- Shaft of a small outrunner whose rotor bell drives the propeller directly, so the shaft carries no drive torque. It guides the bell and takes 3 N of thrust towards the bearings.
- Datum: the bell cap's propeller face, z 0, bearings upwards.
- Bell cap: reamed bore of 2.000 to 2.006 mm, from z 0 to 2.2. The shaft must stay fixed in it without glue.
- Two bearings with bores of 1.992 to 2.000 mm and inner rings 2.8 mm across, between z 2.6 and 13. The bell must slide in by hand.
- Above them a 0.2 mm shim, then an E-clip DIN 6799 size 1.5, 0.4 mm thick.
- Propeller: 1.5 mm centre hole in a 5 mm hub, below z 0.
- Up to 40,000 rpm; 12,000 a year.

Two opposite fits on a nominal 2 mm decide this shaft: tight in the cap, sliding in the bearings. It is turned from stainless 420, hardened, then ground on seat, journal and pilot.

The seat is 2.016 mm, which is 0.008 to 0.018 mm tight in the cap's bore, with a 0.1 mm lead-in. The journal is 1.992 mm at most, so it enters even the smallest bearing bore without loading the balls.

Between them a collar of 2.8 mm fills the 0.4 mm from cap to bearing. It stops the pressing at the right depth. In flight the cap pushes on it and it pushes on the bearing's inner ring, so thrust loads neither press fit nor clip.

The clip's groove is 1.5 mm in diameter and 0.45 mm wide, starting at z 13.2, right above the shim. The lower end is a 1.5 mm pilot, 4 mm long, which centres the propeller and stays inside its hub.

The part in FreeCAD (millimetres):

```python
"""Motor shaft. The collar stops on the cap's boss, and carries the thrust to the lower bearing's inner ring."""

import FreeCAD as App
import Part
from FreeCAD import Vector

DUCT_H = 8.5
STANDOFF_L = 15
PLATE_Z = DUCT_H + STANDOFF_L
SPACER_T = 3.5
MOTOR_Z = PLATE_Z - SPACER_T
BASE_L = 10.4
BEARING_ID = 2
BEARING_RACE_D = 2.8
BELL_Z = 7
CAP_SPIGOT_H = 2.2
CAP_H = MOTOR_Z - BASE_L - BELL_Z
SHAFT_D, PILOT_D, PILOT_L = 2, 1.5, 4  # propeller face: 1.5 mm pilot, 2 x M2 at 5 mm
SHAFT_SEAT_D, SEAT_LEAD_IN = SHAFT_D + 0.016, 0.1  # the middle of s5, pressed into the cap's reamed H6 up to the shaft's collar
JOURNAL_D = BEARING_ID - 0.008  # h6 from the bearings' smallest bore, so that the bell slides in with no load on the balls
SHIM_T = 0.2
CLIP_GROOVE_D = 1.5
CLIP_GROOVE_W = 0.45
CLIP_Z = MOTOR_Z + SHIM_T
SHAFT_TOP = CLIP_Z + 1.3 - BELL_Z


def turned(profile):
    """A solid of revolution about z from its corners (radius, z)."""
    points = [Vector(r, 0, z) for r, z in profile]
    face = Part.Face(Part.makePolygon(points + points[:1]))
    return Part.makeSolid(face.revolve(Vector(0, 0, 0), Vector(0, 0, 1), 360))


r, seat, pilot, groove, clip, collar = JOURNAL_D / 2, SHAFT_SEAT_D / 2, PILOT_D / 2, CLIP_GROOVE_D / 2, CLIP_Z - BELL_Z, BEARING_RACE_D / 2
shaft = turned([(0, -PILOT_L), (pilot - 0.2, -PILOT_L), (pilot, 0.2 - PILOT_L), (pilot, 0), (seat - SEAT_LEAD_IN, 0), (seat, SEAT_LEAD_IN),
                (seat, CAP_SPIGOT_H), (collar, CAP_SPIGOT_H), (collar, CAP_H), (r, CAP_H),
                (r, clip), (groove, clip), (groove, clip + CLIP_GROOVE_W), (r, clip + CLIP_GROOVE_W), (r, SHAFT_TOP - 0.2), (r - 0.2, SHAFT_TOP), (0, SHAFT_TOP)])

result = shaft
Part.show(result)
```
